This wheel turns a toy quadcopter's rotor shaft and also holds the shaft down against the rotor's pull. Heights are from the thrust washer's lower face, on the shaft axis.

The shaft's knurled end is 1.7 mm in diameter and reaches 3.4 mm down. The washer above is 5 mm outside and 2.2 mm inside. Beside the shaft, at 13.8 mm, runs a 9-tooth acetal pinion: module 0.4, 20°, profile shift +0.45, no backlash allowance of its own, with teeth from 0.6 mm above the datum to 2.8 mm below. The reduction is 6.67. A fixed plate lies 0.8 mm above the datum, and the pod's floor 3.9 mm below it at the axis.

Peak torque on the shaft is 5.1 mN m, lift 0.42 N, speed 6,100 rpm. Cooling air for the motor has to pass. We need 400,000 a year, as light as they will mould.

Sixty teeth give the 6.67 reduction. A shift of -0.45 answers the pinion's and keeps the centres at 13.8 mm; 0.1 mm of backlash is cut here, since the pinion has none. PA6 is tough and runs quietly on acetal.

Tooth load is 5.1/12 = 0.43 N, so a 2 mm face is ample: 0.43/(2 × 0.4 × 0.3) is about 2 MPa. The teeth lie 0.7 to 2.7 mm below the washer, inside the pinion's length.

The rim is 1.1 mm thick under the teeth. Five spokes, 1.6 mm wide and 1.1 mm thick, join it to the hub and let the air through.

The hub is 4 mm wide and 3.4 mm long, the full length of the knurl, and ends 0.5 mm above the floor. Its 1.61 mm bore presses on by 0.09 mm and carries both torque and lift. Its top stands above the teeth, so only the hub rubs on the washer.

The model, in FreeCAD:

```python
"""Main gear. The spoked wheel, z = 0 at the top of its hub."""

import math
import FreeCAD as App
import Part
from FreeCAD import Vector

DRAFT_ANGLE = 0.7
DRAFT = math.tan(math.radians(DRAFT_ANGLE))
MODULE = 0.4
GEAR_TEETH = 60
SHIFT = 0.45
BACKLASH = 0.1
GEAR_HUB_D, GEAR_HUB_L, GEAR_FACE, GEAR_DROP, GEAR_SPOKES = 4, 3.4, 2, 0.7, 5
KNURL_D = 1.7
PRESS = 0.09  # interference at the shaft's knurl


def pin(d, z0, z1):
    """A plain round pin or hole along z."""
    return Part.makeCylinder(d / 2, abs(z1 - z0), Vector(0, 0, min(z0, z1)))


def cone(d0, z0, d1, z1):
    """A cone along z, d0 across at z0 and d1 at z1."""
    low, high = (d0, d1) if z0 < z1 else (d1, d0)
    return Part.makeCone(low / 2, high / 2, abs(z1 - z0), Vector(0, 0, min(z0, z1)))


def boss(d, tip, root):
    """A drafted boss or cored hole, d across at its tip."""
    return cone(d, tip, d + 2 * DRAFT * abs(root - tip), root)


def spoked_windows(count, inner, outer, spoke, corner, z0, z1):
    """The windows between the spokes of a wheel."""
    ring = pin(2 * outer, z0, z1).cut(pin(2 * inner, z0, z1))
    bar = Part.makeBox(outer + 2, spoke, z1 - z0, Vector(0, -spoke / 2, z0))
    spokes = [bar.rotated(Vector(0, 0, 0), Vector(0, 0, 1), 360 * k / count) for k in range(count)]
    windows = []
    for window in ring.cut(spokes).Solids:
        corners = [e for e in window.Edges if e.BoundBox.ZLength > (z1 - z0) / 2]
        windows.append(window.makeFillet(corner, corners))
    return windows


def spur_outline(teeth, shift, addendum, backlash):
    """Involute teeth of 20 degrees, one of them on +x."""
    pressure, pitch_r = math.radians(20), MODULE * teeth / 2
    base, root, tip = pitch_r * math.cos(pressure), pitch_r + MODULE * (shift - 1.25), pitch_r + MODULE * (shift + addendum)
    involute = lambda angle: math.tan(angle) - angle
    at_base = (MODULE * (math.pi / 2 + 2 * shift * math.tan(pressure)) - backlash) / (2 * pitch_r) + involute(pressure)
    start, edges = max(base, root), []

    def flank(k, hand, r):
        angle = 2 * math.pi * k / teeth + hand * (at_base - involute(math.acos(min(base / r, 1))))
        return Vector(r * math.cos(angle), r * math.sin(angle), 0)

    for k in range(teeth):
        if root < base:
            edges.append(Part.makeLine(flank(k, -1, root), flank(k, -1, base)))
        edges.append(Part.Arc(*(flank(k, -1, r) for r in (start, (start + tip) / 2, tip))).toShape())
        edges.append(Part.makeLine(flank(k, -1, tip), flank(k, 1, tip)))
        edges.append(Part.Arc(*(flank(k, 1, r) for r in (tip, (start + tip) / 2, start))).toShape())
        if root < base:
            edges.append(Part.makeLine(flank(k, 1, base), flank(k, 1, root)))
        edges.append(Part.makeLine(flank(k, 1, root), flank(k + 1, -1, root)))
    return Part.Face(Part.Wire(edges))


rim_r = MODULE * (GEAR_TEETH / 2 - SHIFT - 1.25) - 1.1
bottom = -GEAR_DROP - GEAR_FACE

outline = spur_outline(GEAR_TEETH, -SHIFT, 1, BACKLASH)
outline.translate(Vector(0, 0, -GEAR_DROP))
rim = outline.extrude(Vector(0, 0, -GEAR_FACE))
rim = rim.cut(pin(2 * rim_r, bottom - 1, 1))

web = pin(2 * (rim_r + 0.4), bottom, bottom + 1.1)
web = web.cut(spoked_windows(GEAR_SPOKES, 3, rim_r - 0.3, 1.6, 0.7, bottom, bottom + 1.1))

gear = rim.fuse(web).removeSplitter()
gear = gear.fuse(boss(GEAR_HUB_D, 0, bottom)).removeSplitter()
gear = gear.fuse(pin(GEAR_HUB_D, -GEAR_HUB_L, bottom)).removeSplitter()
gear = gear.cut(pin(KNURL_D - PRESS, -GEAR_HUB_L, 0))
gear = gear.cut(cone(KNURL_D - PRESS, -0.3, KNURL_D + 0.1, 0))

result = gear.removeSplitter()
Part.show(result)
```
